In a breaker's mechanism two equal side pieces form a hook that anchors the closing linkage until a latch lets go. Positions are (rearward, up) in mm from the hook shaft's axis, hook tripped.

- Hook shaft, diameter 14, pressed in.
- Linkage pin, diameter 8, turning, at (-12.3, -38.1).
- Latch roller's pin, ends of diameter 6, pressed in, at (29.1, -7.4).
- Kicker pin, diameter 6, pressed in, at (0.3, -28.2).
- Tripped, the hook stops against a 14 mm collar at (-30, -51). Resetting lifts the roller by 42.2°; at 43.0° the hook must stop against a 16 mm sleeve at (22, 35).
- Each piece has the room from 4.3 to 8.6 mm off the middle plane.
- In a fault each piece takes 2.7 kN from the roller, 2.0 kN from the linkage and 3.2 kN at the shaft.
- 8,000 operations, greased.
- 40,000 pieces a year.

The stops are struck at every operation and one bore turns on its pin, so the surface has to be hard and the core tough: case-hardening steel, blanked 4 mm thick to fit the 4.3 mm of room, with its bores honed after hardening.

Pressure in the bores is modest even in a fault. The roller's pin gives 2.7 kN / (6 x 4) = 113 MPa, the linkage pin 63 MPa, the shaft 57 MPa.

One taut outline joins everything: 11 mm radius round the shaft, 8 mm round the roller's pin, and two stops. The toe, 8 mm in radius, is placed so that it just touches the collar when tripped. The horn, 4 mm in radius and 39 mm out, is placed so that the straight edge between it and the shaft meets the sleeve after 43.0°, which leaves the latch 0.8° of overtravel to drop in. If the horn's round were set to touch at 43.0°, that edge would touch first, at 42.8°, and leave only 0.6°. So the horn is turned back from there by 0.17° about the shaft's axis, away from the sleeve, which is 0.12 mm at the horn's centre. Linkage and kicker pins lie inside this outline and need no lobes of their own. Both sides use the same piece.

The part in build123d (millimetres):

```python
"""Trip hook."""

from math import acos, atan2, cos, degrees, dist, radians, sin, sqrt
from build123d import *

def polar(start, length, angle):
    return (start[0] + length * cos(radians(angle)), start[1] + length * sin(radians(angle)))


def heading(start, end):
    return degrees(atan2(end[1] - start[1], end[0] - start[0]))


def turned(point, pivot, angle):
    return polar(pivot, dist(pivot, point), heading(pivot, point) + angle)


def elbow(a, first, b, second, hand):
    """The pin between two links that start at a and b; hand 1 lies to the left of the way from a to b."""
    span = dist(a, b)
    return polar(a, first, heading(a, b) + hand * degrees(acos((first**2 + span**2 - second**2) / (2 * first * span))))


END_PLAY = 0.2
BAR_T = 15
LOWER_BAR = (234, 85)
HEAD_H = 23
LOWER_HEAD_Z = LOWER_BAR[1] - (BAR_T + HEAD_H) / 2
CAGE_PIVOT = (216, LOWER_HEAD_Z)
CAGE_PIN = (205, 156)
CAGE_OPEN = 14.7
CAGE_WIPE = 1.8
PIN_D = 8
DRIVE_LINK = 75.45
SHAFT = (118, 215)
CRANK = 32
CRANK_OPEN = elbow(SHAFT, CRANK, turned(CAGE_PIN, CAGE_PIVOT, CAGE_OPEN), DRIVE_LINK, -1)
CRANK_CLOSED = elbow(SHAFT, CRANK, turned(CAGE_PIN, CAGE_PIVOT, -CAGE_WIPE), DRIVE_LINK, -1)
PLATE_X = 41
TOGGLE = 34
UPPER_LINK_T = 4
OVER_CENTRE = 5
TRIPPED_SAG = 9.5
HOOK_OVERTRAVEL = 0.8
HORN_SETBACK = 0.17  # degrees; the straight edge beside the horn would meet the spacer so much before the horn's round
HOOK = (62, 214)
HOOK_ARM = 40
HOOK_SHAFT_D = 14
HOOK_HUB = 11
SPACER_TUBE = (14.4, 16)
HOOK_SET = elbow(HOOK, HOOK_ARM, CRANK_CLOSED, 2 * sqrt(TOGGLE**2 - OVER_CENTRE**2), -1)
HOOK_TRIPPED = elbow(HOOK, HOOK_ARM, CRANK_OPEN, 2 * sqrt(TOGGLE**2 - TRIPPED_SAG**2), -1)
HOOK_SWING = heading(HOOK, HOOK_SET) - heading(HOOK, HOOK_TRIPPED)
KNEE = elbow(HOOK_TRIPPED, TOGGLE, CRANK_OPEN, TOGGLE, -1)
KICKER_D = 6
KICKER = polar(HOOK_TRIPPED, 16, heading(HOOK_TRIPPED, KNEE) + 48)  # breaks the toggle as the hook escapes
LATCH_ANGLE = 28
LATCH_PIN_END = 6
LATCH_PIN_SET = polar(HOOK, 30, LATCH_ANGLE)
LATCH_PIN = turned(LATCH_PIN_SET, HOOK, -HOOK_SWING)
TRIP_LATCH = (84, 249)
TRIP_LATCH_T = 8
LATCH_SPACER = (*SPACER_TUBE, PLATE_X - TRIP_LATCH_T / 2 - END_PLAY)
LEVER = (32, 163)


def flat(pivot, z=0):
    """The plane of a flat piece that is drawn in the mechanism's points, with its origin at its pivot."""
    return Plane(origin=(-pivot[0], -pivot[1], z), x_dir=(1, 0, 0), z_dir=(0, 0, 1))


def discs(plane, d, *centres):
    with BuildSketch(plane) as sketch:
        with Locations(*[(u, sum(plane.y_dir) * v) for u, v in centres or [(0, 0)]]):
            Circle(d / 2)
    return sketch.sketch


def outline(plane, *corners):
    """A taut line, anticlockwise, round corners (u, v) and circles (u, v, radius); a negative radius is hollow."""
    up = round(sum(plane.y_dir))
    eyes = [((c[0], up * c[1]), c[2] if len(c) > 2 else 0) for c in corners][::up]
    pairs = list(zip(eyes, eyes[1:] + eyes[:1]))
    normals = [heading(a, b) - degrees(acos((ra - rb) / dist(a, b))) for (a, ra), (b, rb) in pairs]
    with BuildSketch(plane) as sketch:
        with BuildLine():
            for ((a, ra), (b, rb)), normal, following in zip(pairs, normals, normals[1:] + normals[:1]):
                Line(polar(a, ra, normal), polar(b, rb, normal))
                if rb:
                    bend = (following - normal) % 360 if rb > 0 else -((normal - following) % 360)
                    ThreePointArc(polar(b, rb, normal), polar(b, rb, normal + bend / 2), polar(b, rb, following))
        make_face()
    return sketch.sketch


plane, toe = flat(HOOK), polar(LEVER, 15, 25)  # the toe lands on the lever shaft's collar
horn = turned(elbow(HOOK, 39, TRIP_LATCH, LATCH_SPACER[1] / 2 + 4, -1), HOOK, -HOOK_SWING - HOOK_OVERTRAVEL - HORN_SETBACK)  # and the edge beside the horn, as the hook resets, on the latch's spacer
with BuildPart() as hook:
    extrude(outline(plane, (*HOOK, HOOK_HUB), (*toe, 8), (*LATCH_PIN, 8), (*horn, 4)), UPPER_LINK_T)
    extrude(discs(plane, HOOK_SHAFT_D, HOOK) + discs(plane, PIN_D, HOOK_TRIPPED) + discs(plane, LATCH_PIN_END, LATCH_PIN) + discs(plane, KICKER_D, KICKER), UPPER_LINK_T, mode=Mode.SUBTRACT)

result = hook.part
```
